The rising half of a scissor lift hangs on pins that cross a folded steel channel. Between each channel wall and the nearest link there is a wide gap, in which the pin would bend and the link would drift. The piece wanted here fills it.

Distances from the wall's inner face, along the pin:
- Wall: 5 thick, with a reamed 16 mm hole. Nothing may stand out beyond its outer face, where a circlip holds the pin.
- Pin: 11.97, hardened, pushed in from outside after this part is in place.
- Link: the flange of its bush, 20 across, begins 13.9 inside the wall. It needs about 0.2 side play.
- Load: up to 1 kN across the pin, from the link.
- The link swings 28°. Dry, indoors.
- 2400 a year.

The link's load has to reach a wall only 5 mm thick, so the spacer carries the pin as well as filling the gap. It is a turned C45 bush with a spigot: spigot and bore are made in one chucking, which keeps them in line.

The spigot is 16.03, a light press in the 16 mm hole, and 5 long, so it ends flush. The body is 20 across, like the bush's flange. Its shoulder seats on the wall and sets the length of 13.7, which leaves the link 0.2.

Between the bore's chamfers the pin is thus held over 17.7 mm instead of 5, up to 5.2 mm from the middle of the link's 9 mm bush. The bore of 12.05 is 0.08 loose, so the pin still slides in after pressing has closed the spigot a little.

Chamfers of 0.5 at both ends lead in spigot and pin.

The model, in CadQuery:

```python
"""Long spacer."""

import cadquery as cq

PLAY = 0.3
CHANNEL_T = 5
PIN_D = 12
LINK_T = 8
LINK_BUSH = (PIN_D, 14, 9, 20)
LINK_PITCH = LINK_T + 1 + PLAY
SPACER_L = 4.4
SPACER_SEAT = 16


def turned(profile):
    """Revolves a profile of (diameter, z) about z."""
    return (
        cq.Workplane("XZ")
        .polyline([(d / 2, z) for d, z in profile])
        .close()
        .revolve(360, (0, 0), (0, 1))
    )


length = SPACER_L + LINK_PITCH

bore, spigot, outer = PIN_D + 0.05, SPACER_SEAT + 0.03, LINK_BUSH[3]
result = turned([(bore, 0.5 - length), (bore + 1, -length), (outer - 1, -length), (outer, 0.5 - length), (outer, 0), (spigot, 0), (spigot, CHANNEL_T - 0.5),
                 (spigot - 1, CHANNEL_T), (bore + 1, CHANNEL_T), (bore, CHANNEL_T - 0.5)])
```
